Design the upper housing of a model-aircraft servo, which also fastens it to the airframe by 2 mm screws in grommets (4.5 mm holes, 37.4 mm apart). Measured from the centre of the servo's underside, it closes a 30.0 x 10.8 mm case at z = 18.1 (cut away at its four corners down to z = 15.8), holds an 8 x 2 mm bearing at x = 8.1 from z = 26.2 to 28.2, and carries two brass pin bushes at x = -3.15 and 2.1, their shoulders at z = 23.7 and 26.3; inside, on the bearing's axis, turns a wheel 8.82 mm across from z = 23.45 to 25.95, 1.4 mm screws come up at x = ±13.35, y = ±3.7 as far as z = 20.75, and the arm's hub turns above z = 29.3. At stall the bearing presses with 142 N and a pushrod pulls along the case with 39 N at z = 32.7, in damp air up to 60 °C; 20,000 are needed a year.

Bearing and bushes must keep their distance in damp air, which favours PBT-GF30 over nylon. The mould parts in the lugs' middle plane, z = 20.1. The walls stand upright below it and are drafted 0.5 degrees above.

Walls of 0.8 mm leave 0.12 mm beside the output wheel. The bearing sits in a ribbed seat under a 0.8 mm shoulder; 142 N over its 8 x 1.9 mm is about 9 MPa. The bushes are moulded into bosses, and two pips on the roof cover their pin holes' blind ends.

The pushrod's pull along the case acts 12.6 mm above the lugs and puts 39 x 12.6 / 37.4 = 13 N on each. At the 1.5 mm thick root that makes about 12 MPa.

Four corner legs reach down to z = 15.8. They lengthen the screws' thread in the plastic to nearly 5 mm; without them it would be 2.6 mm.

CAD program (CadQuery, mm):

```python
"""Top case."""

import math
import cadquery as cq

CASE_L, CASE_W, CASE_H = 30.0, 10.8, 29.0
CORNER_R = 0.9
WALL = 0.8
DRAFT = 0.5
SEAM_BREAK = 0.08  # edge break along the seam
FLANK_GAP = 0.04  # play at the legs' sloped flanks
DECK_Z, LEG_Z = 18.1, 15.8  # upper seam: along the sides, and under the corner legs
LEG_X, LEG_Y, LEG_RUN = 11.3, 1.65, 1.2
LEG_INSET = 0.1  # so the upper seam's line runs on round the corners
ROOF_Z, ROOF_EDGE_R = 27.9, 0.18
BEVEL_L, BEVEL_H, BEVEL_R = 3.2, 2.6, 1.0  # over the motor
END_BEVEL_L, END_BEVEL_H = 1.8, 2.2  # under the arm, at the output's end
STEP_X, STEP_Z, STEP_RUN, STEP_R = 2.55, 28.6, 0.3, 0.4
BOSS_D = 9.6  # round the upper bearing
ROOTED = 0.3  # frame, pips and boss start this far down in the roof
FRAME_X, FRAME_L, FRAME_H, FRAME_RIM = -6.95, 6.5, 0.2, 0.4
LABEL_W = 9.6
PIP_A_D, PIP_A_H, PIP_B_D, PIP_B_H = 2.0, 0.15, 2.5, 0.55
LUG_SPAN, LUG_W, LUG_T, LUG_Z, LUG_R = 42.2, 10.6, 1.8, 20.1, 0.8  # LUG_Z: middle plane
LUG_PITCH, LUG_HOLE_D, LUG_SLOT_W = 37.4, 4.5, 2.5  # for standard mini servo grommets and 2 mm screws
LUG_PAD_X, LUG_PAD_Y, LUG_PAD_H, LUG_EDGE_R = 15.7, 2.1, 0.15, 0.12
OUTPUT_X = 8.1
MODULE = 0.3
# numbers of teeth
SMALL_PINION = MOTOR_PINION = 8
WHEELS = {1: 26, 4: 27}
PINIONS = {3: SMALL_PINION, 4: 12}
OUTPUT_GEAR = 28


def centres(pinion, wheel):
    return MODULE * (pinion + wheel) / 2


def lean(height):
    """How far a drafted wall moves over this height."""
    return height * math.tan(math.radians(DRAFT))


PIN_B_X = OUTPUT_X - centres(PINIONS[4], OUTPUT_GEAR)
PIN_A_X = PIN_B_X - centres(PINIONS[3], WHEELS[4])
MOTOR_X = PIN_A_X - centres(MOTOR_PINION, WHEELS[1])
HEAD_Z = {3: 23.35, 4: 25.95}  # ground upper end of each pinion
END_PLAY = 0.15  # of each gear stack (0.04 to 0.26) and of the output shaft
PIN_A_D = 1.2
PIN_B_D = 1.5
FLANGE_PROUD, WAIST_L = 0.2, 0.5
ROOF_BUSH_A = dict(bore=PIN_A_D, waist_d=2.1, collar_d=2.4, sunk=1.6)
ROOF_BUSH_B = dict(bore=PIN_B_D, waist_d=2.3, collar_d=2.6, sunk=1.0)
UPPER_BEARING = (5.0, 8.0, 2.0)
UPPER_BEARING_Z = 26.2
RING_PRESS, CRUSH_RIBS, CRUSH_RIB_R, CRUSH = 0.024, 6, 0.3, 0.05  # in the bearing's seat
LEAD_IN = 0.15
ROOM_R, CHANNEL_W, ROOM_FILLET = 5.05, 2.8, 0.25  # both ends of the room follow the motor's can; a channel thins each end wall
CEILING_Z, ROOF_PAD_X, ROOF_BOSS_D, SHAFT_HOLE_D, PIN_HOLE_TOP_Z = 27.0, 3.3, 4.2, 6.2, 27.5
SCREW_X, SCREW_Y, SCREW_SEAT_Z = 13.35, 3.7, 0.75
PILOT_D = 1.2
PILOT_SPARE = 0.6
SCREW_BOSS_D = 2.8
CASE_SCREW_L = 20.0
CORNERS = [(sx * SCREW_X, sy * SCREW_Y) for sx in (-1, 1) for sy in (-1, 1)]
ROOF_BUSH_Z = {PIN_A_X: HEAD_Z[3] + END_PLAY + FLANGE_PROUD, PIN_B_X: HEAD_Z[4] + END_PLAY + FLANGE_PROUD}
ROOF_BUSHES = ((ROOF_BUSH_A, PIN_A_X), (ROOF_BUSH_B, PIN_B_X))


def level(z, x=0.0):
    return cq.Workplane("XY", origin=(x, 0, z))


def rounded(length, width, radius):
    return cq.Sketch().rect(length, width).vertices().fillet(radius)


def leg_zones(gap=0.0):
    """The four corners in which the top case reaches below the upper seam."""
    height = DECK_Z - LEG_Z
    run = LEG_RUN + gap
    zone = (
        cq.Workplane("XY", origin=(LEG_X + run, LEG_Y + run, LEG_Z))
        .rect(CASE_L - run, CASE_L - run, centered=False)
        .workplane(offset=height)
        .center(-LEG_RUN, -LEG_RUN)
        .rect(CASE_L - gap, CASE_L - gap, centered=False)
        .loft(ruled=True)
    )
    # inside each leg a boss stands round the screw
    radius = SCREW_BOSS_D / 2 - gap
    boss = cq.Solid.makeCone(radius, radius + lean(height), height, cq.Vector(SCREW_X, SCREW_Y, LEG_Z))
    return zone.union(boss).mirror("XZ", union=True).mirror("YZ", union=True)


def room(mouth_z, end_z, half_width, half_length):
    """The hollow of a case part, drafted from its mouth."""
    depth = end_z - mouth_z
    slot_w = 2 * (ROOM_R + lean(depth))
    return (
        level(mouth_z)
        .slot2D(2 * abs(MOTOR_X) + slot_w, slot_w)
        .extrude(depth, taper=DRAFT)
        .intersect(level(mouth_z).rect(CASE_L, 2 * half_width).extrude(depth, taper=DRAFT))
        .union(level(mouth_z).rect(2 * half_length, CHANNEL_W).extrude(depth, taper=DRAFT))
        .edges("not <Z")
        .fillet(ROOM_FILLET)
    )


def bush_shank(sizes, x, z):
    """The part of a bush or socket that is moulded into the case; the plastic closes behind its collar."""
    return (
        level(z, x)
        .circle(sizes["waist_d"] / 2)
        .extrude(WAIST_L)
        .faces(">Z")
        .workplane()
        .circle(sizes["collar_d"] / 2)
        .extrude(sizes["sunk"] - WAIST_L)
    )


def bearing_seat(bearing, depth):
    """From its mouth toward +Z. Crush ribs take up the scatter of the moulding."""
    radius = bearing[1] / 2
    ribs = (
        cq.Workplane("XY")
        .polarArray(radius + CRUSH_RIB_R - CRUSH, 30, 360, CRUSH_RIBS)
        .circle(CRUSH_RIB_R)
        .extrude(depth)
    )
    return (
        cq.Workplane("XY")
        .circle(radius - RING_PRESS / 2)
        .extrude(depth)
        .cut(ribs)
        .union(cq.Solid.makeCone(radius + CRUSH, radius - 2 * CRUSH, 2 * LEAD_IN))
    )


bevel_top, bevel_foot = (BEVEL_L - CASE_L / 2, ROOF_Z), (-CASE_L / 2 - BEVEL_L, ROOF_Z - 2 * BEVEL_H)
end_top, end_foot = (CASE_L / 2 - END_BEVEL_L, STEP_Z), (CASE_L / 2 + END_BEVEL_L, STEP_Z - 2 * END_BEVEL_H)
step_top = (STEP_X + STEP_RUN, STEP_Z)

# shell: upright to the lugs' middle plane, drafted above it
plan = rounded(CASE_L, CASE_W, CORNER_R)
case = (
    level(LUG_Z)
    .placeSketch(plan)
    .extrude(CASE_H - LUG_Z, taper=DRAFT)
    .union(level(DECK_Z).placeSketch(plan).extrude(LUG_Z - DECK_Z))
    .edges("<Z")
    .chamfer(SEAM_BREAK)
)

# roof line: a bevel at each end, a step over the output
side = (
    cq.Workplane("XZ", origin=(0, CASE_W, 0))
    .polyline([(bevel_foot[0], 0), (end_foot[0], 0), end_foot, end_top, step_top, (STEP_X, ROOF_Z), bevel_top, bevel_foot])
    .close()
    .extrude(2 * CASE_W)
)
for (x, z), radius in ((bevel_top, BEVEL_R), (step_top, STEP_R), (end_top, STEP_R)):
    side = side.edges(cq.selectors.NearestToPointSelector((x, 0, z))).fillet(radius)
case = case.intersect(side)


def on_roof_outline(edge):
    """True for an edge between the roof and the case's outer faces."""
    c = edge.Center()
    return c.z > ROOF_Z - BEVEL_H - 0.1 and (abs(c.y) > 1 or abs(c.x) > CASE_L / 2 - 0.2)


case = case.edges().filter(on_roof_outline).fillet(ROOF_EDGE_R)

# label frame, pips over the gear pins, bearing boss
case = case.union(
    level(ROOF_Z - ROOTED, FRAME_X)
    .rect(FRAME_L, CASE_W - 2 * lean(CASE_H - LUG_Z))
    .extrude(FRAME_H + ROOTED)
    .edges("|Z")
    .fillet(FRAME_RIM)
)
for x, d, top, edge in (
    (PIN_A_X, PIP_A_D, ROOF_Z + PIP_A_H, 0.1),
    (PIN_B_X, PIP_B_D, ROOF_Z + PIP_B_H, 0.35),
    (OUTPUT_X, BOSS_D, CASE_H, 0.3),
):
    pip = level(ROOF_Z - ROOTED, x).circle(d / 2).extrude(top - ROOF_Z + ROOTED).faces(">Z").edges().fillet(edge)
    case = case.union(pip)
case = case.cut(level(ROOF_Z, FRAME_X).rect(FRAME_L - 2 * FRAME_RIM, LABEL_W + 0.2).extrude(1))

# lugs: both prongs are raised and round-edged; the root, and the land between it and the hole, lie lower
lugs = level(LUG_Z).box(LUG_SPAN, LUG_W, LUG_T - 2 * LUG_PAD_H).edges("|Z").fillet(LUG_R)
prongs = (
    level(LUG_Z)
    .box(LUG_SPAN, LUG_W, LUG_T)
    .edges("|Z")
    .fillet(LUG_R)
    .faces("|Z")
    .edges()
    .fillet(LUG_EDGE_R)
    .cut(level(LUG_Z).box(2 * LUG_PAD_X, CASE_W, 2 * LUG_T))
    .cut(level(LUG_Z).box(LUG_PITCH, 2 * LUG_PAD_Y, 2 * LUG_T))
)
lug_holes = level(LUG_Z - LUG_T).rarray(LUG_PITCH, 1, 2, 1).circle(LUG_HOLE_D / 2).extrude(2 * LUG_T)
lug_slots = level(LUG_Z - LUG_T).rarray(LUG_PITCH + LUG_HOLE_D, 1, 2, 1).rect(LUG_HOLE_D, LUG_SLOT_W).extrude(2 * LUG_T)
case = case.union(lugs).union(prongs).cut(lug_holes).cut(lug_slots)

# corner legs
legs = (
    level(DECK_Z)
    .placeSketch(rounded(CASE_L - 2 * LEG_INSET, CASE_W - 2 * LEG_INSET, CORNER_R - LEG_INSET))
    .extrude(LEG_Z - DECK_Z, taper=DRAFT)
    .intersect(leg_zones(FLANK_GAP))
)
case = case.union(legs)

# gear room, less the pad for the bearing and the bosses for the bushes
seat_z = ROOF_BUSH_Z[PIN_B_X]
under_bevels = (
    cq.Workplane("XZ", origin=(0, CASE_W, 0))
    .polyline(
        [(x, z - 1.4 * WALL) for x, z in (bevel_foot, bevel_top)]
        + [(bevel_top[0] + BEVEL_L, ROOF_Z + BEVEL_H - 1.4 * WALL), (bevel_foot[0], CASE_H)]
    )
    .close()
    .polyline([(x, z - 1.8 * WALL) for x, z in (end_top, end_foot)] + [(end_foot[0], CASE_H)])
    .close()
    .extrude(2 * CASE_W)
)
bearing_pad = (
    level(seat_z)
    .polyline([(ROOF_PAD_X, -2), (ROOF_PAD_X + 3, -5), (CASE_L, -5), (CASE_L, 5), (ROOF_PAD_X + 3, 5), (ROOF_PAD_X, 2)])
    .close()
    .extrude(2)
)
gear_room = (
    room(LEG_Z, CEILING_Z, CASE_W / 2 - WALL + lean(DECK_Z - LEG_Z), CASE_L / 2 - WALL)
    .cut(under_bevels)
    .cut(bearing_pad)
)
for x, z in ROOF_BUSH_Z.items():
    gear_room = gear_room.cut(
        cq.Solid.makeCone(ROOF_BOSS_D / 2, ROOF_BOSS_D / 2 + 2 * lean(5), 5, cq.Vector(x, 0, z))
    )
case = case.cut(gear_room)

for sizes, x in ROOF_BUSHES:
    z = ROOF_BUSH_Z[x]
    case = case.cut(bush_shank(sizes, x, z))
    case = case.cut(level(z, x).circle(sizes["bore"] / 2).extrude(PIN_HOLE_TOP_Z - z))

# seat of the upper bearing
seat = bearing_seat(UPPER_BEARING, UPPER_BEARING_Z + UPPER_BEARING[2] - seat_z)
case = case.cut(seat.translate((OUTPUT_X, 0, seat_z)))
case = case.cut(level(seat_z, OUTPUT_X).circle(SHAFT_HOLE_D / 2).extrude(CASE_H))

# pilot holes for the case screws
case = case.cut(
    level(LEG_Z)
    .pushPoints(CORNERS)
    .circle(PILOT_D / 2)
    .extrude(SCREW_SEAT_Z + CASE_SCREW_L + PILOT_SPARE - LEG_Z)
)

result = case
```
